On our lift truck a 5 mm sensor lead runs up from the fork carriage, over a pulley on the rising mast, and down to the fixed frame. Please design the pulley.

It turns on a fixed steel pin of 20 mm, between a steel lug and a retaining ring that stand 13 apart. The two runs of the lead hang 95 apart, centre to centre. A plate lies 59 above the pin's axis and a sheet guard 65 behind it. The lead moves at about 70 mm/s past the pulley and carries only its own weight. Nobody will grease this spot, and it mustn't wear the lead's sheath. Quantity: 100 a year.

With hardly any load and no grease, the pulley can be its own bearing. Acetal slides dry on a steel pin and is kind to the sheath, so no bush is needed. It is turned, grooved and bored from rod.

The lead's runs are 95 apart, so its centre must lie on a radius of 47.5. Taking off half of the 5 mm lead gives a tread radius of 45. The lead then bends to a radius of 9.5 times its diameter.

The groove is 7 wide, 1 more than the lead on each side, and 5 deep, so the lead lies level with the rim. The rim's radius of 50 clears the plate by 9 and the guard by 15. But 9 is more than the lead's 5, so the plate alone wouldn't stop a slack lead from jumping the rim. The mast's designer is therefore asked for a steel strip 6 thick, 12 wide and 30 long, welded under the plate along the top of the rim, which leaves a gap of 3.

The groove's outer edges are rounded to a radius of 1, as sharp ones would scrape the sheath where the lead runs in and out.

The pulley is 12 wide in its 13 of room. The bore is 20.1, for a free fit, with small chamfers at both ends.

The part in CadQuery (millimetres):

```python
"""Cable pulley."""

import cadquery as cq

CHAIN_T = 15
SHEAVE_TREAD = 80  # diameter of the chain sheave on the same pin; the lead's runs hang in line with those of its chain, which is 15 deep
SHEAVE_PITCH_R = (SHEAVE_TREAD + CHAIN_T) / 2
SHEAVE_PIN = 20
SHEAVE_RIM = SHEAVE_PITCH_R + 2.5
PULLEY_W = 12

w, tread, rim, bore = PULLEY_W / 2, SHEAVE_PITCH_R - 2.5, SHEAVE_RIM, SHEAVE_PIN / 2 + 0.05

result = (
    cq.Workplane("XZ")
    .moveTo(bore + 0.5, -w)
    .lineTo(rim, -w)
    # the groove's rounded edges spare the sheath
    .lineTo(rim, -3.5 - 1)
    .tangentArcPoint((-1, 1))
    .lineTo(tread, -3.5)
    .lineTo(tread, 3.5)
    .lineTo(rim - 1, 3.5)
    .tangentArcPoint((1, 1))
    .lineTo(rim, w)
    .lineTo(bore + 0.5, w)
    .lineTo(bore, w - 0.5)
    .lineTo(bore, 0.5 - w)
    .close()
    .revolve(360, (0, 0, 0), (0, 1, 0))
)
```
